Spray tank of a quadcopter, for 40 L of pesticide mix. Sizes in mm from the aircraft's centre, X forward; heights over the ground.

- It hangs from six M6 bosses, set in 12 holes, at x 0, ±62, y ±165, height 642, facing sideways. A 3 g landing loads each with 216 N.
- Within y ±220, what rises above 640 must pass a body opening of 192 × 352 and end under 666, as screw heads hang down to 666.7 there.
- At both ends, within y ±135, battery housings hang under the body. Their undersides slope from height 650 at x ±150 to about 593 at x ±210, and on down outward; stay below them.
- Two pumps and a flow meter fill the space behind x −113, within y ±130. They hang on like bosses on a wall at x −110: (±76, 504), (±114, 430), (±48, 596).
- Two bosses for a brace: (0, ±49), underneath at 348.
- Drain neck in the centre below, 50 hole; filler neck at y −280, seat at 662, 80 hole.
- Suction outlet, 19 hole, and level switch, 12 hole, facing rearward at x −100: the outlet at y 0, height 342, the switch at y 28, height 354.
- Stay above 300 and within x −230 to 260, y ±370.
- 1,200 a year.

A closed hollow body of this size and volume suits rotational moulding. HDPE stands the chemicals and takes the spin-welded bosses. The wall is 3 mm.

A narrow head rises through the body opening and carries the six hanging bosses. Each bears on the wall with 216 / (12 × 3) = 6 MPa. Below the opening the tank spreads to about 680 mm across, which brings it to about 50 L by estimate. A recess in the back gives the pumps a flat wall to hang on.

The floor falls from all sides to a small sump, and a deeper pocket behind it, down to 318, feeds the outlet. A little liquid stays below the outlet's lip. A round turret on the right shoulder raises the filler's seat. Edges are generously rounded, so that the powder lays an even wall. All openings are cut afterwards in a jig.

CAD program (CadQuery, mm):

```python
"""Tank."""

import math
import cadquery as cq

ARM_Z = 722
SOCKET_H = 100
DECK_T = 2
DECK_LOW = ARM_Z - SOCKET_H / 2
TANK_WALL, TANK_EDGE, TANK_BLEND, TANK_SLANT, SUMP_Z, POCKET_Z = 3, 42, 4, 1.4, 348, 318
BOSS_HOLE = 12
TANK_TOP = DECK_LOW - DECK_T - 6.5
HANGER_X = 62
HANGER_Z = 642
TANK_ROWS = [(SUMP_Z, -58, 46, 72, 12), (418, -150, 192, 222, 44), (478, -212, 242, 341, 74), (592, -194, 207, 336, 66), (HANGER_Z - 13, -166, 166, 302, 56)]
RECESS_EDGE, TURRET_BLEND, POCKET_BLEND = 14, 14, 8
HEAD_ROWS = [(600, -92, 92, 168, 0), (TANK_TOP, -88, 88, 164, 0)]
HEAD_EDGE = 12
OUTLET_X, OUTLET_Z, OUTLET_HOLE = -100, 342, 19
POCKET_ROWS = [(430, OUTLET_X, -56, 64, 0), (POCKET_Z, OUTLET_X, -60, 52, 0)]
RECESS_X, RECESS_Y, RECESS_FLARE = -110, 142, 16
FILLER_Y = -280
FILLER_D = 100
FILLER_Z = 680
FILLER_MOUTH = 74
DRAIN_Z = 330
DRAIN_MOUTH = 44
NECK_H = SUMP_Z - DRAIN_Z
NECK_SPIGOT = 3
PUMP_EARS = [(76, 504), (114, 430)]
METER_Z = 596
METER_EAR = 48
LEVEL_Y = 28
LEVEL_Z = 354
YOKE_SCREW_Y = 49
UP, DOWN = (0, 0, 1), (0, 0, -1)


def tan(degrees):
    return math.tan(math.radians(degrees))


def peg(point, along, d, length):
    """A cylinder from point."""
    return cq.Solid.makeCylinder(d / 2, length, cq.Vector(point), cq.Vector(along))


def drill(body, bores):
    """Cuts bores (at, along, d, depth) into body; each starts 2 outside its face."""
    pegs = [peg(cq.Vector(at) - cq.Vector(along).normalized() * 2, along, d, depth + 2) for at, along, d, depth in bores]
    return body.cut(cq.Compound.makeCompound(pegs))


def faceted(rows, edge, wall=0, slant=1):
    """A body lofted flat from row to row, with all edges rounded; with wall, the room inside it. A corner cut is slant times as long as wide."""
    def outline(z, x0, x1, y, cut):
        half = [(x0, y - cut), (x0 + slant * cut, y), (x1 - slant * cut, y), (x1, y - cut)] if cut else [(x0, y), (x1, y)]
        points = [(px, py, z) for px, py in half] + [(px, -py, z) for px, py in half[::-1]]
        return cq.Wire.makePolygon([cq.Vector(p) for p in points], close=True)

    hull = cq.Solid.makeLoft([outline(*row) for row in rows], True)
    core = cq.Workplane(obj=hull)
    for face in hull.Faces():
        plane = cq.Plane(origin=face.Center(), normal=face.normalAt())
        core = core.cut(cq.Workplane(plane).workplane(offset=-edge).rect(2000, 2000).extrude(1000))
    # the outer skin of a shell grown round the core
    grown = core.solids().val().shell([], edge - wall)
    skin = max(grown.Shells(), key=lambda s: s.Area())
    return cq.Workplane(obj=cq.Solid.makeSolid(skin))


def blended(body, parts, radius):
    """Fillets the seams of body: the edges that none of its parts had."""
    old = cq.Compound.makeCompound([edge for part in parts for edge in part.edges().vals()])

    def is_seam(edge):
        return cq.Vertex.makeVertex(*edge.positionAt(0.5).toTuple()).distance(old) > 1e-3

    return body.edges().filter(is_seam).fillet(radius)


def tank_form(wall=0):
    """A wide belly falling to a sump; its shoulders rise round a head under the frame, and a recess behind takes the pumps."""
    flare = RECESS_Y + wall + 120 * tan(RECESS_FLARE)
    belly = faceted(TANK_ROWS, TANK_EDGE, wall, TANK_SLANT)
    recess = (
        cq.Workplane("XY", origin=(0, 0, POCKET_Z))
        .polyline([(RECESS_X + wall, RECESS_Y + wall), (RECESS_X - 120, flare), (RECESS_X - 120, -flare), (RECESS_X + wall, -RECESS_Y - wall)])
        .close()
        .extrude(TANK_TOP - POCKET_Z)
        .edges("|Z and >X")
        .fillet(14 + wall)
    )
    form = blended(belly.cut(recess), (belly, recess), RECESS_EDGE - wall)
    turret = (
        cq.Workplane(obj=peg((0, FILLER_Y, FILLER_Z - NECK_H - wall), DOWN, FILLER_D - 2 * wall, 120))
        .edges("%CIRCLE")
        .fillet(TANK_BLEND + 1 - wall)
    )
    for boss, blend in ((faceted(HEAD_ROWS, HEAD_EDGE, wall), TANK_BLEND), (faceted(POCKET_ROWS, 14, wall), POCKET_BLEND),
                        (turret, TURRET_BLEND)):
        form = blended(form.union(boss), (form, boss), blend + wall)
    return form


HEAD_LEAN = (HEAD_ROWS[0][3] - HEAD_ROWS[1][3]) / (TANK_TOP - HEAD_ROWS[0][0])


def head_y(z):
    return HEAD_ROWS[0][3] - (z - HEAD_ROWS[0][0]) * HEAD_LEAN


HANGS = [((x, side * head_y(HANGER_Z), HANGER_Z), (0, -side, -HEAD_LEAN), BOSS_HOLE, 5)
         for side in (1, -1) for x in (-HANGER_X, 0, HANGER_X)]  # on the head's end walls
PUMP_SCREWS = [(side * y, z) for side in (-1, 1) for y, z in PUMP_EARS]
METER_SCREWS = [(y, METER_Z) for y in (-METER_EAR, METER_EAR)]
YOKE_SCREWS = [(0, y) for y in (-YOKE_SCREW_Y, YOKE_SCREW_Y)]
TANK_NUTS = HANGS + [((RECESS_X, y, z), (1, 0, 0), BOSS_HOLE, 5) for y, z in PUMP_SCREWS + METER_SCREWS] + [
    ((x, y, SUMP_Z), UP, BOSS_HOLE, 5) for x, y in YOKE_SCREWS]
TANK_BORES = TANK_NUTS + [((0, 0, SUMP_Z), UP, DRAIN_MOUTH + 2 * NECK_SPIGOT, 5), ((OUTLET_X, 0, OUTLET_Z), (1, 0, 0), OUTLET_HOLE, 5),
                          ((OUTLET_X, LEVEL_Y, LEVEL_Z), (1, 0, 0), BOSS_HOLE, 5)]
FILLER_HOLE = ((0, FILLER_Y, FILLER_Z - NECK_H), DOWN, FILLER_MOUTH + 2 * NECK_SPIGOT, 5)

tank = tank_form().cut(tank_form(TANK_WALL))
tank = drill(tank, TANK_BORES + [FILLER_HOLE])

result = tank
```
